Four wires hang in a slack loop inside a robot joint and twist as it turns, up to 175° each way. Just above, they end in plugs and a lug that mustn't feel any of it. We need something to hold them there.

Take the joint's axis as the origin and x as the direction outward. It can stand on a flat aluminium plate, 3 mm thick and Ø126, which has M3 threads at x = 47 and x = 57. The wires pass parallel to the axis at x = 100: one of Ø4 at y = −20, and three of Ø7 at y = −10, 0 and 10. The housing's wall is at radius 111.

The wires are fitted after their ends are crimped, so they can't be threaded through. Insulation must not be cut. The joint sees 0 to 45 °C, and we build 400 a year.

Wires with finished ends have to enter from the side, so this is a comb with open seats. Acetal is springy, slippery and insulating. The shape is flat, and at 400 a year laser cutting from 4 mm sheet needs no mould.

Each seat is a round hole 0.2 mm smaller than its wire: 6.8 mm for the thick ones, 3.8 mm for the thin one. A slot of 70% of the wire's diameter opens it outward. The insulation squeezes through the slot, and then the round seat grips the wire. Between the thick wires stand teeth 10 − 6.8 = 3.2 mm wide at the narrowest.

The foot is a 10 mm wide stem on both M3 screws, so the comb can't swing. Past the plate's edge it widens to 43 mm at the head, where the wires pull. The head ends at x = 104.5; its furthest corner is at radius 108, about 3 mm inside the housing's wall. In front of the seats at most 6.5 mm is left to the wall, too little for a Ø7 wire to pass. So the wires are snapped in while the comb is still loose, and then it's screwed down.

The outline's corners are rounded to 1.5 mm. Sharp corners on the slots could cut the insulation as a thick wire is squeezed from 7 to 4.9 mm, so they are rounded too: to 1 mm at the slot's mouth and 0.5 mm where it meets the hole.

CAD program (FreeCAD, mm):

```python
"""Large cable clamp. A comb on the encoder plate: the wires snap into it, so that no twist or pull reaches their plugs and lugs."""

import math
import FreeCAD as App
import Part
from FreeCAD import Vector

MODULE_SIZES = {
    # cable tube, pillars and housing screws
    "pillar_pcd": (110, 110, 74),
    "pillar_m": (4, 4, 3),
    # wires
    "power_wire": (7, 7, 3.4),  # 16 and 2.5 mm2
    "tube_wire": (7, 3.4, 3.4),
    "riser": (98, 83, 52),
    "loop_r": (100, 80, 72),  # the harness's slack loop
}
CLAMP_T, CLAMP_M, CLAMP_STEM, CLAMP_TOOTH, CLAMP_GRIP = 4, 3, 10, 3, 0.2
CLAMP_MOUTH_R, CLAMP_THROAT_R = 1, 0.5  # on the slots' corners, which would cut the insulation if they were sharp
CLAMP_ROWS = {"tube": {"bus": -2, "earth": -1, "plus": 0, "minus": 1}, "branch": {"plus": -2, "minus": -1, "bus": 1}}  # in pitches from the stem
BUS_WIRE = 4
CLEAR = {2.5: 2.9, 3: 3.4, 4: 4.5, 5: 5.5, 6: 6.6, 8: 9, 10: 11, 12: 13.5}


class Module:
    """The sizes of one joint module that its cable clamps are drawn from."""

    def __init__(self, name, column):
        self.name = name
        self.pillar_pcd, self.pillar_m = MODULE_SIZES["pillar_pcd"][column], MODULE_SIZES["pillar_m"][column]
        self.loop_r, self.tube_wire = MODULE_SIZES["loop_r"][column], MODULE_SIZES["tube_wire"][column]
        self.riser, self.power_wire = MODULE_SIZES["riser"][column], MODULE_SIZES["power_wire"][column]


LARGE = Module("Large", 0)


def polar(r, angle):
    return r * math.cos(math.radians(angle)), r * math.sin(math.radians(angle))


def clamp_seats(j, side):
    """Where the wires pass the clamp on the tube's side or the branch's, along and across its stem, and their diameters."""
    r, d = (j.loop_r, j.tube_wire) if side == "tube" else (j.riser, j.power_wire)
    pitch = max(d, BUS_WIRE) + CLAMP_TOOTH
    return {wire: (r, k * pitch, BUS_WIRE if wire == "bus" else d) for wire, k in CLAMP_ROWS[side].items()}


def clamp_screws(j, angle=0):
    return [polar(j.pillar_pcd / 2 + offset, angle) for offset in (-8, 2)]


def upright_edges(shape, x, y):
    """The edges through the clamp's thickness, the nearest to (x, y) first."""
    middle = Vector(x, y, CLAMP_T / 2)
    edges = [e for e in shape.Edges if abs(e.CenterOfMass.z - CLAMP_T / 2) < 0.01]
    return sorted(edges, key=lambda e: e.CenterOfMass.distanceToPoint(middle))


j = LARGE
side = "tube"

seats = clamp_seats(j, side).values()
r, d = max(x for x, _, _ in seats), max(size for _, _, size in seats)
low, high = min(y for _, y, _ in seats) - d / 2 - CLAMP_TOOTH, max(y for _, y, _ in seats) + d / 2 + CLAMP_TOOTH
foot, neck, head, end = clamp_screws(j)[0][0] - CLAMP_STEM / 2, j.pillar_pcd / 2 + 2 * j.pillar_m - 1, r - d - 1, r + d / 2 + 1
stem = [(neck, CLAMP_STEM / 2), (foot, CLAMP_STEM / 2), (foot, -CLAMP_STEM / 2), (neck, -CLAMP_STEM / 2)]
outline = stem + [(head, low), (end, low), (end, high), (head, high)]
profile = Part.makePolygon([Vector(x, y, 0) for x, y in outline + outline[:1]])
clamp = Part.Face(profile).extrude(Vector(0, 0, CLAMP_T))
clamp = clamp.makeFillet(1.5, upright_edges(clamp, 0, 0))

for x, y, size in seats:
    clamp = clamp.cut(Part.makeCylinder((size - CLAMP_GRIP) / 2, CLAMP_T + 2, Vector(x, y, -1)))
    clamp = clamp.cut(Part.makeBox(2 * d, 0.7 * size, CLAMP_T + 2, Vector(x, y - 0.7 * size / 2, -1)))
    clamp = clamp.makeFillet(CLAMP_MOUTH_R, upright_edges(clamp, end, y)[:2])
    clamp = clamp.makeFillet(CLAMP_THROAT_R, upright_edges(clamp, x, y)[:2])

for x, y in clamp_screws(j):
    clamp = clamp.cut(Part.makeCylinder(CLEAR[CLAMP_M] / 2, CLAMP_T + 2, Vector(x, y, -1)))

result = clamp
Part.show(result)
```
